- Holds one AAA cell, 43.5 to 44.5 mm long and up to 10.5 mm across, on a shaking toy. Datum: cell axis, mid-holder; nub toward −x, mm.
- Deck top at z −12; two 5 mm posts at x −15.3 and 12.7, tops at z −8.7, for 2 × 6 screws.
- Front contact: face at x −23.4, 0.3 thick, 7.2 wide, side tag 2.4 wide leaving forward; a pip 0.6 high meets the nub. A cover piece holds it, pressed into the front wall by a 5.05 × 1.05 key and a 1.05 pin, whose crush ribs reach 5.3 × 1.3 and 1.23.
- Rear contact: 0.2 strip, 7.6 wide, back at x 25.6, tag leaving rearward; pushes up to 4.6 N on a cell at rest, and 6.4 N on one pressed back to x 22.3. The cell must not crush it past x 22.3.
- A clip 5 wide, at x −12.6, snaps on from above.
- A 0.6 wire rises past x 26.7 at z −8.7, leaning back 24°.
- Leads 1.3 thick.
- Changed by fingers; 20,000 yearly.

Slots, seats and snaps in one piece mean a moulding, and ABS is stiff enough to stand against the contact spring. The outside is 54 mm long with 1.4 mm end walls. Each end wall has its own slide in the mould, since its slots and holes face along the cell.

Collars, 1.2 mm deep, drop round the deck posts to take the sideways shake off the screws. The posts' draft thins them to 4.9 mm at the top, which leaves a collar about 0.16 mm of play to each side. In a 2.3 mm hole a screw would have only 0.15, and would take the shake first. Both screw holes are therefore 2.6 mm wide; the screws have 0.3, and the collars bear first. Two saddles carry the cell, and a scoop in each flank lets fingers reach it. Cheeks guide both contacts. Two blocks at x 22.3 stop the cell before it can crush the rear spring; the longest cell normally ends at 21.7. Narrow grooves behind the blocks take the spring's foot.

Under each flank a ledge, sloped at 30°, catches the clip and still lets it go by hand. A notch in the rear wall guides the wire, and a channel on each end wall takes a lead. A plus sign marks the front.

The part in CadQuery (millimetres):

```python
"""Cell holder, drawn from the brief's datum.

The places of deck, posts, tail and hoop are counted from the toy's own origin, in which that datum lies at HOLDER_X, HOLDER_Z.
The hoop is the clip, the keeper is the cover piece, and the tail is the leaning wire, which has a loop at each end.
"""

from math import acos, cos, degrees, radians, sin, tan
import cadquery as cq

DRAFT, FINE_DRAFT = 1, 0.6
LEAD_IN = 0.3
DECK_Z = 29
DECK_T = 3
DECK_TOP = DECK_Z + DECK_T
DECK_HALF = 28.3
POSTS_X = (-4, 24)
POST_D = 5
TAIL_X = 32
TAIL_PLAY = 0.35
WIRE_D = 0.6
LOOP_R = 1.9
KINK_R = 1.3
ARM_L = 0.9
KINK_ANGLE = degrees(acos(KINK_R / (KINK_R + LOOP_R)))
NECK = (KINK_R + LOOP_R) * sin(radians(KINK_ANGLE))  # from a loop's centre to the straight wire
TAIL_LEAN = 24
TAIL_L = 30.5
TAIL_Z = DECK_TOP + WIRE_D / 2
TAIL_TIP = (NECK + ARM_L + KINK_R * cos(radians(TAIL_LEAN)) + (TAIL_L + NECK) * sin(radians(TAIL_LEAN)), 0, KINK_R * (1 - sin(radians(TAIL_LEAN))) + (TAIL_L + NECK) * cos(radians(TAIL_LEAN)))
CELL_D = 10.3
HOLDER_X, HOLDER_Z, HOLDER_L, HOLDER_WALL = 11.3, 44, 54, 1.4
HOLDER_HALF, HOLDER_BASE_HALF, HOLDER_BOTTOM, HOLDER_KNEE, HOLDER_RIM = 7.4, 4.8, -8.7, -5.5, 3
END_TOP, END_R, FRONT_TOP_HALF, REAR_TOP_HALF, PAD_HALF, PAD_FROM, PAD_TO = 6.6, 1.2, 5.9, 4.9, 7.8, -2.5, 3.2
BAY = HOLDER_L / 2 - HOLDER_WALL
FLOOR = HOLDER_BOTTOM + HOLDER_WALL
CHEEK_L, CHEEK_Y, CHEEK_TOP = 3.3, 4.7, 4.4
STOP_Y, STOP_TOP = 3.6, -1.4  # a block on each rear cheek stops the cell before the leaf yields
GROOVE_W, GROOVE_Y, GROOVE_DEPTH = 0.3, 4.45, 2.2  # behind each block, for the foot of the spring contact
LEDGE_W, LEDGE_ANGLE = 1, 30  # under each flank, for the hoop's barbs; the hoop pulls off with about 15 N
SCOOP_R, SCOOP_BOTTOM = 14, -3.8
SADDLES_X, SADDLE_H, RIB_T, BACKING_Y = (-19, 8.5), 4.3, 1, (-1.2, 2)
COLLAR_D, COLLAR_H, POST_PLAY, HOLDER_HOLE = 7.4, 1.2, 0.3, 2.6  # the screws have more play than the collars, which so bear first
KEY_W, KEY_H, KEY_Z, PIN_D, PIN_AT = 5.2, 1.2, 3.8, 1.2, (-4.6, 5.2)
PLUS_X = -23.4
HOOP_X = -1.3
HOOP_L = 5
HOOP_WEB, HOOP_WEB_AT, HOOP_NOTCH = 1.3, -1.15, 0.9
PLUS_TAG, MINUS_TAG = (-4.6, 1.3), (-3.8, 1.8)  # y of the outer face, and z
TAG_W, TAG_SLOT = 2.4, 1.4
PLUS_T = 0.3
PLUS_TO = 2.9
MINUS_FOOT, MINUS_LIFT = STOP_TOP - GROOVE_DEPTH, GROOVE_DEPTH + 0.1  # the contact goes in this much higher, and is pushed down into its grooves
MARK_Z, MARK_L, MARK_W, MARK_DEPTH = -0.6, 4, 1.1, 0.4  # the plus sign that shows which way the cell goes in
LEAD_D = 1.3
CHANNEL_DEPTH = 0.9
CHANNEL_FALL = 40  # the rear channel slopes down toward the deck


def taper(height, angle=DRAFT):
    return height * tan(radians(angle))


def both_sides(points):
    """A closed outline from the corners of its right half."""
    return [*points, *[(-u, v) for u, v in reversed(points)]]


def between(x0, x1, top, depth, lean=DRAFT):
    """The slab from x0 to x1 at height top, which narrows downward by its draft."""
    return (
        cq.Workplane("XZ")
        .polyline([(x0, top), (x0 + taper(depth, lean), top - depth), (x1 - taper(depth, lean), top - depth), (x1, top)])
        .close()
        .extrude(DECK_HALF, both=True)
    )


def tail_tip():
    """The plane of the tail's loop: y runs up the wire, z points to the rear."""
    return cq.Plane(origin=TAIL_TIP, xDir=(0, 1, 0), normal=(cos(radians(TAIL_LEAN)), 0, -sin(radians(TAIL_LEAN))))


def holder_room():
    """The right half of the holder's inside section."""
    half = HOLDER_HALF - HOLDER_WALL
    return [(HOLDER_BASE_HALF - 0.7, FLOOR), (half - taper(12), HOLDER_KNEE + 0.4), (half, END_TOP + 1)]


def between_end_walls():
    """All that lies between the drafted inner faces of the holder's end walls."""
    half = BAY + taper(HOLDER_L / 2 - FLOOR, FINE_DRAFT)
    return between(-half, half, HOLDER_L / 2, HOLDER_L, FINE_DRAFT)


def lead_channel(way):
    """Where a lead's channel starts on the front wall (way -1) or the rear wall (1); it runs along -y."""
    (y, z), fall = (PLUS_TAG, 0) if way < 0 else (MINUS_TAG, CHANNEL_FALL)
    return cq.Location((way * HOLDER_L / 2, y, z), (1, 0, 0), fall)


flank = HOLDER_HALF - taper(HOLDER_RIM - HOLDER_KNEE, FINE_DRAFT)
base = [(HOLDER_BASE_HALF, HOLDER_BOTTOM), (HOLDER_HALF, HOLDER_KNEE)]
floor_z = FLOOR - 0.2
floor = cq.Workplane("XY", origin=(0, 0, floor_z))

# Cheeks on both sides of each contact, two ribs behind the plus contact and two saddles for the cell
cheeks = (
    floor.rarray(2 * BAY, 2 * (CHEEK_Y + 2), 2, 2)
    .rect(2 * CHEEK_L, 4)
    .extrude(CHEEK_TOP - floor_z, taper=FINE_DRAFT)
)
stops = (  # the cell's stops
    floor.pushPoints([(BAY, -STOP_Y - 1), (BAY, STOP_Y + 1)])
    .rect(2 * CHEEK_L, 2)
    .extrude(STOP_TOP - floor_z, taper=FINE_DRAFT)
)
grooves = (  # the spring contact's grooves
    cq.Workplane("XY", origin=(BAY - GROOVE_W, 0, MINUS_FOOT))
    .box(CHEEK_L, 2 * GROOVE_Y, MINUS_LIFT, centered=(False, True, False))
)
backing = (
    floor.pushPoints([(PLUS_X - PLUS_T + 0.03 - 3 / 2, y) for y in BACKING_Y])
    .rect(3, RIB_T + 0.2)
    .extrude(PLUS_TO - 0.5 - floor_z, taper=FINE_DRAFT)
)
saddles = (
    floor.pushPoints([(x, 0) for x in SADDLES_X])
    .rect(RIB_T + 0.1, 2 * HOLDER_HALF)
    .extrude(SADDLE_H, taper=FINE_DRAFT)
    .cut(cq.Workplane("YZ").circle(CELL_D / 2 + 0.1).extrude(HOLDER_L / 2, both=True))
)
fittings = cheeks.union(stops).cut(grooves).union(backing).union(saddles)

room = cq.Workplane("YZ").polyline(both_sides(holder_room())).close().extrude(HOLDER_L / 2, both=True)
scoop = (
    cq.Workplane("XZ")
    .moveTo(0, SCOOP_BOTTOM + SCOOP_R)
    .circle(SCOOP_R)
    .moveTo(HOOP_X + HOOP_WEB_AT - HOLDER_X, HOLDER_RIM)  # a notch for the hoop's web
    .rect(HOOP_WEB + 0.3, 2 * HOOP_NOTCH)
    .extrude(PAD_HALF, both=True)
)
outline = (
    cq.Workplane("YZ")
    .polyline(both_sides([*base, (flank, HOLDER_RIM), (flank - 1, CHEEK_TOP + 0.1)]))
    .close()
    .extrude(HOLDER_L / 2, both=True)
)
holder = (
    cq.Workplane("YZ")
    .polyline(both_sides([*base, (flank, HOLDER_RIM)]))
    .close()
    .extrude(HOLDER_L / 2, both=True)
    .cut(room)
    .cut(scoop)
    .union(fittings)
    .intersect(outline)
    .intersect(between_end_walls())
)

# End walls, each with two side pads, a slot for a contact's tag and a channel for its lead
for way, top_half, (tag_y, tag_z), lift in ((-1, FRONT_TOP_HALF, PLUS_TAG, 0), (1, REAR_TOP_HALF, MINUS_TAG, MINUS_LIFT)):
    outside = cq.Workplane("YZ", origin=(way * HOLDER_L / 2, 0, 0))
    slot = (
        outside.moveTo(tag_y - 0.05 + TAG_SLOT / 2, tag_z + lift / 2)
        .rect(TAG_SLOT, TAG_W + 0.1 + lift)
        .extrude(-way * 2 * HOLDER_WALL)
    )
    channel = (
        cq.Workplane(cq.Plane(lead_channel(way)))
        .center(0, LEAD_D / 2 - PAD_HALF / 2)
        .box(2 * CHANNEL_DEPTH, PAD_HALF, LEAD_D + 0.1)
    )
    wall = (
        outside.polyline(both_sides([*base, (HOLDER_HALF, PAD_FROM), (PAD_HALF, PAD_FROM), (PAD_HALF, PAD_TO), (top_half, END_TOP)]))
        .close()
        .extrude(-way * 2 * HOLDER_WALL)
        .edges("|X")
        .filter(lambda e: e.Center().z > PAD_TO - 0.1)
        .fillet(END_R)
        .cut(slot)
        .cut(channel)
        .cut(between_end_walls())
    )
    holder = holder.union(wall)

# A ledge under each flank for the hoop's barbs
root, drop = HOLDER_HALF - LEDGE_W, taper(LEDGE_W, LEDGE_ANGLE)
ledges = (
    cq.Workplane("YZ", origin=(HOOP_X - HOLDER_X, 0, 0))
    .polyline([(root, HOLDER_KNEE - drop), (root - 0.1, HOLDER_BOTTOM), (HOLDER_HALF + LEDGE_W, HOLDER_KNEE + drop)])
    .close()
    .extrude(HOOP_L / 2 + LEAD_IN, both=True)
    .mirror("XZ", union=True)
)
holder = holder.cut(ledges)

# A notch in the rear wall's lower edge, in which the tail lies
stem = (
    cq.Workplane(tail_tip())
    .workplane(offset=-WIRE_D / 2 - TAIL_PLAY)
    .center(0, -(NECK + TAIL_L))
    .box(WIRE_D + 2 * TAIL_PLAY, NECK + TAIL_L, 2 * HOLDER_WALL, centered=(True, False, False))
    .translate((TAIL_X - HOLDER_X, 0, TAIL_Z - HOLDER_Z))
)
holder = holder.cut(stem)

# Collars that sit on the deck's posts
collar = (
    cq.Workplane("XZ")
    .polyline([
        ((POST_D + POST_PLAY) / 2, -COLLAR_H),
        (COLLAR_D / 2 - taper(COLLAR_H), -COLLAR_H),
        (COLLAR_D / 2, 0),
        ((POST_D + POST_PLAY) / 2 - taper(COLLAR_H, 3), 0),
    ])
    .close()
    .revolve(360, (0, 0), (0, 1))
)
screw_hole = cq.Workplane("XY").circle(HOLDER_HOLE / 2).extrude(2 * HOLDER_WALL, both=True)
for x in POSTS_X:
    post = (x - HOLDER_X, 0, HOLDER_BOTTOM)
    holder = holder.union(collar.translate(post)).cut(screw_hole.translate(post))

# Holes for the keeper's key and pin, and the polarity mark
front = cq.Workplane("YZ", origin=(-HOLDER_L / 2, 0, 0))
keeper_holes = (
    front.moveTo(0, KEY_Z)
    .rect(KEY_W, KEY_H)
    .moveTo(*PIN_AT)
    .circle(PIN_D / 2)
    .extrude(HOLDER_WALL)
)
mark = (
    front.moveTo(0, MARK_Z)
    .rect(MARK_L, MARK_W)
    .extrude(MARK_DEPTH)
    .union(front.moveTo(0, MARK_Z).rect(MARK_W, MARK_L).extrude(MARK_DEPTH))
)
holder = holder.cut(keeper_holes).cut(mark)

result = holder
```
